A small hydraulic cylinder is filled with oil at one end of a long drilled passage and bled at the other. Each end needs a closure that can be opened again at overhaul.

Depths from the cylinder's end face:
- a smooth recess, 7.00 mm across, from 0 to 6 mm, with a chamfered mouth;
- an M6×0.5 thread from 6 to 12 mm, open to the passage.

A round flange of 15 mm radius is screwed onto the same face, its axis 18.6 mm away, so nothing may stand above the face.

Oil pressure reaches 220 bar, at up to 80 °C. The cylinder is aluminium. Two are used in each product, 2,000 a year.

It has to seal at 220 bar and come out again, which rules out a pressed plug. I separate the two jobs: a thread holds and an O-ring seals.

The plug is turned from 303 stainless, which cuts cleanly at this size. Its 6.95 mm head fills the recess and ends flush with the face. That leaves 0.025 mm all round, or 0.05 mm on one side if the thread's play lets the plug sit off centre. At 220 bar an ordinary 70 Shore ring can creep into that, so the ring must be nitrile of 90 Shore. The groove has a 5.4 mm floor, so a 1 mm cord is squeezed by a fifth.

On the 7 mm bore, 220 bar push with 850 N. About 3.6 mm of M6×0.5 thread hold that with some 27 MPa of shear. The thread stops at 11 mm, so the head's shoulder seats before the thread runs out.

A broached 3 mm hexagon, 2.2 mm deep, turns it from the flush face. Between its pilot hole and the seal groove, nearly 1.2 mm of metal remain.

The model, in build123d:

```python
"""Gallery plug. One at each end of the long gallery: the damper is filled by the lower and bled by the upper."""

import math
from build123d import *

RELIEF = 2
GALLERY_PLUG, PLUG_THREAD, PLUG_SEAL, PLUG_KEY = (7, 6), (6, 5), (5.4, 3.5, 1.3), (3, 2.2)  # head; M6x0.5 and its length; groove; socket
REAMER_ROOM = 0.6
Z = Vector(0, 0, 1)


def turned(outline, plane=Plane.XY):
    """A body of revolution about the plane's Z. Points are (radius, height); a third number is the radius of the arc that ends there."""
    with BuildPart() as piece:
        with BuildSketch(Plane(plane.origin, x_dir=plane.x_dir, z_dir=-plane.y_dir)):
            with BuildLine():
                for a, b in zip(outline, [*outline[1:], outline[0]]):
                    RadiusArc(a[:2], b[:2], b[2]) if len(b) > 2 else Line(a[:2], b)
            make_face()
        revolve(axis=Axis(plane.origin, plane.z_dir))
    return piece.part


def drilled(at, along, d, depth, point=140):
    """The room that a drill leaves: depth is that of the full diameter."""
    tip = d / 2 / math.tan(math.radians(point / 2))
    return turned([(0, 0), (d / 2, 0), (d / 2, depth), (0, depth + tip)], Plane(at, z_dir=along))


def groove_outline(r, floor_d, z, width):
    return [(r, z), (floor_d / 2, z), (floor_d / 2, z + width), (r, z + width)]


def male_thread(d, shoulder, tip, pitch=1):
    """The outline of a thread from the relief at its shoulder to its chamfered tip."""
    way, root = math.copysign(1, tip - shoulder), d / 2 - 0.7 * pitch
    relief = shoulder + way * RELIEF * pitch
    return [(root, shoulder), (root, relief), (d / 2, relief), (d / 2, tip - way * 0.7 * pitch), (root, tip)]


def key_socket(z, flats, depth):
    """A broached hexagon from that height upward, with its pilot hole and room for the chips."""
    with BuildPart() as room:
        with BuildSketch(Plane.XY.offset(z)):
            RegularPolygon(flats / 2, 6, major_radius=False)
        extrude(amount=depth)
        add(drilled(Z * z, Z, flats + 0.1, depth + 1))
    return room.part


PLUG_R, PLUG_L = GALLERY_PLUG[0] / 2 - 0.025, GALLERY_PLUG[1] + PLUG_THREAD[1]
PLUG = [(0, 0), (PLUG_R, 0), *groove_outline(PLUG_R, *PLUG_SEAL), (PLUG_R, GALLERY_PLUG[1] - REAMER_ROOM), (PLUG_R - 0.15, GALLERY_PLUG[1]),
        *male_thread(PLUG_THREAD[0], GALLERY_PLUG[1], PLUG_L, 0.5), (0, PLUG_L)]

with BuildPart() as plug:
    add(turned(PLUG))
    add(key_socket(0, *PLUG_KEY), mode=Mode.SUBTRACT)

result = plug.part
```
